The robot's white head has a slot for its mouth, and I need the black piece that fills it. It should look like an inlay, stay put when staff wipe the face, and go in from inside the head.

The slot is 5 mm wide with round ends, cut straight in from the front through a 3 mm plastic wall. Seen from the front, its centre line is an arc through (−31, 545), (0, 541) and (31, 545), heights measured from the floor. The head is round about its upright axis, with an outside radius of 213 at height 543. In upright section its surface there is an arc of radius 260, and leans about 22 degrees from upright. There is no load beyond a cloth. We build 300 robots a year, with one mouth each.

The piece has to follow a surface that curves both ways, and 300 small ones a year don't justify a mould. So I print it in black resin, face up, which keeps supports off the visible side.

It has two steps. The pad fills the slot with 0.4 mm of play all round, so it is 4.2 mm wide and drops in without filing. It stands 0.2 mm proud of the head, so a slightly thick wall doesn't leave it sunk. Behind it a lip reaches 3 mm past the slot on every side, which makes it 11 mm wide. The lip stops the piece from being pushed out through the front, hides the gap and gives the glue its area.

The lip is 1.85 mm thick and follows the inside of the head at a distance of 0.15 mm, which is the glue's thickness. The pad's flanks run straight back, like the slot's.

CAD program (build123d, mm):

```python
"""Smile."""

import math
from build123d import *

WALL = 3  # vacuum-formed ABS
NECK_Z = 455
HEAD_TOP = 692
HEAD = [(233, HEAD_TOP), (229.5, 560, 260), (163, NECK_Z, 6), (0, NECK_Z)]
SMILE_Z, SMILE_CHORD, SMILE_SAG, SMILE_W = 543, 62, 4, 5
INSERT_PLAY, INSERT_LIP, GLUE = 0.4, 3, 0.15
CUT = Mode.SUBTRACT


def outline(rows):
    """The face inside a closed profile."""
    points, runs = [Vector(*row[:2]) for row in rows], []
    for k, row in enumerate(rows):
        here = points[k]
        back, on = (points[k - 1] - here).normalized(), (points[(k + 1) % len(rows)] - here).normalized()
        radius, half = row[2] if len(row) > 2 else 0, math.radians(back.get_angle(on)) / 2
        reach = radius / math.tan(half)
        runs.append((here + back * reach, here + (back + on).normalized() * (radius / math.sin(half) - radius) if radius else None, here + on * reach))
    edges = []
    for (start, middle, end), following in zip(runs, runs[1:] + runs[:1]):
        if middle is not None:
            edges.append(Edge.make_three_point_arc(start, middle, end))
        if (following[0] - end).length > 1e-6:
            edges.append(Edge.make_line(end, following[0]))
    face = Face(Wire(edges))
    return face if face.normal_at().Z > 0 else -face


def inset(rows, by):
    """An open profile moved to its left; its corners keep their centres."""
    points = [Vector(*row[:2]) for row in rows]
    ways = [(b - a).normalized() for a, b in zip(points, points[1:])]
    moved = []
    for row, point, before, after in zip(rows, points, ways[:1] + ways, ways + ways[-1:]):
        point += Vector(0, 0, 1).cross(before + after) * (by / (1 + before.dot(after)))
        moved.append((point.X, point.Y, row[2] - by * math.copysign(1, before.cross(after).Z) if len(row) > 2 else 0))
    return moved


def shell_profile(rows, wall, past):
    """The section inside a shell's skin, wall further in, and carried on past the rim."""
    way = 1 if rows[-1][1] > rows[0][1] else -1
    (r0, z0, _), *rest = inset(rows, way * wall)
    z = rows[0][1] - way * past
    return outline([(r0 + (rest[0][0] - r0) * (z - z0) / (rest[0][1] - z0), z), *rest, (rest[-1][0], z)])


def skin(rows, wall=0, past=0):
    """The solid inside a round shell."""
    return Solid.revolve(Plane.XZ * shell_profile(rows, wall, past), 360, Axis.Z)


def prism(faces, low, high, plane=Plane.XY):
    """Solids: the faces, drawn on that plane, from low to high along its normal."""
    return [Solid.extrude(plane.offset(low) * face, plane.z_dir * (high - low)) for face in faces]


def smile_face(shrink=0):
    with BuildSketch() as smile:
        SlotArc(Edge.make_three_point_arc((-SMILE_CHORD / 2, SMILE_Z + SMILE_SAG / 2), (0, SMILE_Z - SMILE_SAG / 2), (SMILE_CHORD / 2, SMILE_Z + SMILE_SAG / 2)), SMILE_W - 2 * shrink)
    return smile.face()


def from_front(faces):
    return prism(faces, 100, 260, Plane.XZ)


rows = HEAD
pads = [smile_face(INSERT_PLAY)]
lip = smile_face(-INSERT_LIP)

with BuildPart() as insert:
    add(from_front([lip]))
    add(skin(rows, WALL + GLUE, 1), mode=Mode.INTERSECT)
    outside = skin(rows, -0.2)
    add([pad & outside for pad in from_front(pads)])
    add(skin(rows, WALL + 2, 2), mode=CUT)

result = insert.part
```
